- Body and fixed ring gear of a planetary gearbox; z = 0 is its joint face to the motor adapter.
- Adapter: register 76 H6, 6.15 deep; eight M4 screws on 82.5 mm.
- Machine: 90 h7 pilot, 10 long, ahead of a flange 118 x 7 whose front face is at z = 30; eight M5 on 109 mm.
- Three planets: 44 teeth, module 0.6, 20°, shift +0.217, on a 19 mm radius, running between z = 9.2 and 26.5. The ring needs 108 teeth and 0.015 mm of play.
- Bearing cups: 80 mm, back face at z = 29.5, and 72 mm, back face at z = 6.2. Each needs 3 mm free behind it for its cage.
- Output seal 82 x 6 from z = 46.5.
- Peak torque on the ring 214 N m; rated tooth pressure about 500 MPa.
- Splashing and dust, up to 90 °C. 5,000 a year.

At 500 MPa the ring teeth can stay at 30 HRC, so I cut them straight into the housing. It is a forged and tempered ring of 42CrMo4, turned and then broached, with no later quench to distort the teeth.

The broach needs a clear run. The bores beside the teeth are 66.8 and 73 mm, both outside the 66.2 mm tooth roots, and their steps also back the two cups. The tooth tips are cut back to 63.7 mm to clear the planets' root fillets.

Pilot, spigot and cup seats are ground on a mandrel that grips in the teeth, so everything is centred on the mesh. The front cup gets 0.02 mm of press and the rear one 0.01. The M4 threads leave only 1.5 mm to the outside of the 89.5 mm barrel, which fixes how far out they can lie. Nickel protects the outside; the teeth are capped off from it.

The model, in FreeCAD:

```python
"""Housing."""

import math

import FreeCAD as App
import Part
from FreeCAD import Vector

MODULE, PRESSURE_ANGLE = 0.6, 20
SUN_TEETH = 18
PLANET_TEETH = 44
RING_TEETH = 108
ORBIT_R, SUN_SHIFT = 19, 0.5  # the sun meshes at 23 degrees with even sliding, the ring at 18
RING_THINNING = 0.01
ROOT_R, FACE_W = 0.2, 16


def mesh_shift(teeth):
    """The profile shift that a mesh with that sum (inside: difference) of teeth needs to run at ORBIT_R."""
    alpha = math.radians(PRESSURE_ANGLE)
    working = math.acos(MODULE * teeth / 2 * math.cos(alpha) / ORBIT_R)
    return teeth * (math.tan(working) - working - math.tan(alpha) + alpha) / (2 * math.tan(alpha))


PLANET_SHIFT = mesh_shift(SUN_TEETH + PLANET_TEETH) - SUN_SHIFT
RING_SHIFT = mesh_shift(RING_TEETH - PLANET_TEETH) + PLANET_SHIFT
RING_TIP_D = 63.7  # shortened to clear the planets' root fillets
FRONT_BEARING, REAR_BEARING = (55, 80, 17), (50, 72, 15)  # 32911 and 32910, back to back
CAGE_ROOM = 3  # the catalogue's free room behind each cup
OUTPUT_SEAL = (70, 82, 6)
GROOVE_W = 2
PITCH = {4: 0.7, 5: 0.8, 6: 1, 8: 1.25}
PRESS = 0.02
SNUG = 0.015
EDGE, LEAD_IN, CORNER_R, TAP_MOUTH = 0.3, 0.5, 0.5, 0.2
BARREL_D = 89.5
REGISTER_D, SPIGOT_H = REAR_BEARING[1] + 2 * GROOVE_W, 5  # H6; the O-ring lies round the rear cup, under the housing's spigot
JOINT_PCD = 82.5
JOINT_SCREWS = 8
JOINT_THREAD = 4
JOINT_THREAD_L = 10
JOINT_DRILL_L = 12.5
HOUSING_H, NOSE_D, NOSE_EDGE = 53, 89, 0.7
PILOT_D, PILOT_H, PILOT_LEAD, REAR_PILOT_H = 90, 10, 2.5, 6  # the front pilot is h7
FLANGE_D, FLANGE_Z, FLANGE_T = 118, 23, 7
FLANGE_PCD, FLANGE_HOLES, FLANGE_HOLE_D = 109, 8, 5.5
FLANGE_TOP = FLANGE_Z + FLANGE_T
SPIGOT_D = REGISTER_D - SNUG
CUP_SEAT_D, REAR_SEAT_D = FRONT_BEARING[1] - PRESS, REAR_BEARING[1] - PRESS / 2  # about N6 and K6
FRONT_RELIEF_D, REAR_RELIEF_D = 73, 66.8  # the cups' shoulders, clear of the cages and of the ring's roots
WASHER_T = 0.5
END_PLAY = 0.3
WINDOW_H = FACE_W + 2 * WASHER_T + END_PLAY  # between the carrier's walls; the ring's teeth are as long
SEAL_SEAT_Z = HOUSING_H - LEAD_IN - OUTPUT_SEAL[2]
FRONT_SEAT_Z = SEAL_SEAT_Z - FRONT_BEARING[2]
RING_TOP = FRONT_SEAT_Z - CAGE_ROOM
RING_Z = RING_TOP - WINDOW_H
REAR_SEAT_Z = RING_Z - CAGE_ROOM
HOUSING_SPIGOT = [(SPIGOT_D, -SPIGOT_H, "C", EDGE), (SPIGOT_D, 0, "R", CORNER_R)]
HOUSING_OUTSIDE = [
    (BARREL_D, 0, "C", EDGE), (BARREL_D, FLANGE_Z - REAR_PILOT_H - 0.5), (PILOT_D, FLANGE_Z - REAR_PILOT_H),
    (PILOT_D, FLANGE_Z, "R", CORNER_R), (FLANGE_D, FLANGE_Z, "C", EDGE), (FLANGE_D, FLANGE_TOP, "C", EDGE),
    (PILOT_D, FLANGE_TOP, "R", CORNER_R), (PILOT_D, FLANGE_TOP + PILOT_H), (NOSE_D, FLANGE_TOP + PILOT_H + PILOT_LEAD),
    (NOSE_D, HOUSING_H, "C", NOSE_EDGE)]
HOUSING_INSIDE = [
    (REAR_SEAT_D, -SPIGOT_H, "C", EDGE), (REAR_SEAT_D, REAR_SEAT_Z, "R", CORNER_R), (REAR_RELIEF_D, REAR_SEAT_Z),
    (REAR_RELIEF_D, RING_Z, "R", CORNER_R), (RING_TIP_D, RING_Z, "C", EDGE), (RING_TIP_D, RING_TOP, "C", EDGE),
    (FRONT_RELIEF_D, RING_TOP, "R", CORNER_R), (FRONT_RELIEF_D, FRONT_SEAT_Z), (CUP_SEAT_D, FRONT_SEAT_Z, "R", CORNER_R),
    (CUP_SEAT_D, SEAL_SEAT_Z, "C", EDGE), (OUTPUT_SEAL[1], SEAL_SEAT_Z, "R", CORNER_R), (OUTPUT_SEAL[1], HOUSING_H, "C", LEAD_IN)]

ORIGIN, AXIS_X, AXIS_Z = Vector(0, 0, 0), Vector(1, 0, 0), Vector(0, 0, 1)


def half_section(corners):
    """The closed outline of a turned body, right of its axis; chamfered (C) and rounded (R) corners are square."""
    points = [Vector(c[0] / 2, 0, c[1]) for c in corners]
    edges, ends = [], []
    for i, c in enumerate(corners):
        point = start = end = points[i]
        corner = None
        if len(c) == 4:
            kind, size = c[2:]
            back = (points[i - 1] - point).normalize()
            ahead = (points[(i + 1) % len(points)] - point).normalize()
            start, end = point + back * size, point + ahead * size
            if kind == "C":
                corner = Part.makeLine(start, end)
            else:
                middle = point + (back + ahead) * (size * (1 - math.sqrt(0.5)))
                corner = Part.Arc(start, middle, end).toShape()
        if ends:
            edges.append(Part.makeLine(ends[-1], start))
        if corner:
            edges.append(corner)
        ends += [start, end]
    edges.append(Part.makeLine(ends[-1], ends[0]))
    return Part.Face(Part.Wire(edges))


def turned(corners):
    return half_section(corners).revolve(ORIGIN, AXIS_Z, 360)


def polar(radius, angle):
    return Vector(radius * math.cos(math.radians(angle)), radius * math.sin(math.radians(angle)), 0)


def ring_of(shape, count, start_angle=0):
    """Copies of the shape, evenly spaced around Z."""
    return [shape.rotated(ORIGIN, AXIS_Z, start_angle + 360 * k / count) for k in range(count)]


def drilled(d, depth, thread=None, thread_l=0, mouth=EDGE):
    """A blind hole down from z = 0, with the drill's 140 degree point; a thread stands at its major diameter."""
    top = thread or d
    steps = [(thread, -thread_l), (d, -thread_l)] if thread else []
    return turned([(0, 0), (top + 2 * mouth, 0), (top, -mouth), *steps, (d, -depth), (0, -depth - d / 2 * math.tan(math.radians(20)))])


def tap_drill(thread):
    return round(thread - PITCH[thread] + 0.01, 1)


def tapped(thread, thread_l, drill_l):
    return drilled(tap_drill(thread), drill_l, thread, thread_l, TAP_MOUTH)


def tooth_gap(teeth, shift):
    """One involute tooth gap of the ring, on +X."""
    alpha, pitch_r = math.radians(PRESSURE_ANGLE), MODULE * teeth / 2
    base_r = pitch_r * math.cos(alpha)
    root_r, open_r = pitch_r + MODULE * (shift + 1.25), pitch_r + MODULE * (shift - 1.1)
    width = MODULE * (math.pi / 2 + 2 * shift * math.tan(alpha)) + RING_THINNING

    def flank(r):
        roll = math.acos(base_r / max(r, base_r))
        return polar(r, math.degrees(width / (2 * pitch_r) + math.tan(alpha) - alpha - math.tan(roll) + roll))

    points = [flank(root_r + (open_r - root_r) * k / 10) for k in range(11)]
    mouth = points[-1]
    curve = Part.BSplineCurve()
    curve.interpolate(points)
    spline = curve.toShape()

    def fillet_center(u):
        along = spline.tangentAt(u)
        return spline.valueAt(u) + Vector(-along.y, along.x, 0) * ROOT_R

    # the root fillet touches the flank where its center is ROOT_R inside the root circle
    low, high = spline.FirstParameter, spline.LastParameter
    for _ in range(60):
        u = (low + high) / 2
        if fillet_center(u).Length > root_r - ROOT_R:
            low = u
        else:
            high = u
    center, on_flank = fillet_center(u), spline.valueAt(u)
    on_root = center * (root_r / center.Length)
    middle = center + (on_flank + on_root - center * 2).normalize() * ROOT_R

    side = curve.toShape(u, spline.LastParameter)
    fillet = Part.Arc(on_flank, middle, on_root).toShape()
    root = Part.Arc(on_root, Vector(root_r, 0, 0), Vector(on_root.x, -on_root.y, 0)).toShape()
    opening = Part.Arc(Vector(mouth.x, -mouth.y, 0), Vector(open_r, 0, 0), mouth).toShape()
    across = Vector(0, 1, 0)
    return Part.Face(Part.Wire([side, fillet, root, fillet.mirror(ORIGIN, across), side.mirror(ORIGIN, across), opening]))


def tooth_gaps(teeth, shift, height):
    """All gaps of a ring that has a tooth on +X."""
    gap = tooth_gap(teeth, shift).extrude(Vector(0, 0, height))
    return ring_of(gap, teeth, 180 / teeth)


def make_housing():
    housing = turned(HOUSING_SPIGOT + HOUSING_OUTSIDE + HOUSING_INSIDE[::-1])

    hole_r = FLANGE_HOLE_D / 2
    flange_hole = Part.makeCylinder(hole_r, FLANGE_T + 1 - EDGE, Vector(FLANGE_PCD / 2, 0, FLANGE_Z - 1))
    countersink = Part.makeCone(hole_r, hole_r + EDGE, EDGE, Vector(FLANGE_PCD / 2, 0, FLANGE_TOP - EDGE))
    housing = housing.cut(ring_of(flange_hole.fuse(countersink), FLANGE_HOLES))

    joint_hole = tapped(JOINT_THREAD, JOINT_THREAD_L, JOINT_DRILL_L).rotated(ORIGIN, AXIS_X, 180)
    joint_hole.translate(Vector(JOINT_PCD / 2, 0, 0))
    housing = housing.cut(ring_of(joint_hole, JOINT_SCREWS))

    housing = housing.cut(tooth_gaps(RING_TEETH, RING_SHIFT, HOUSING_H))
    return housing.removeSplitter()


result = make_housing()
Part.show(result)
```
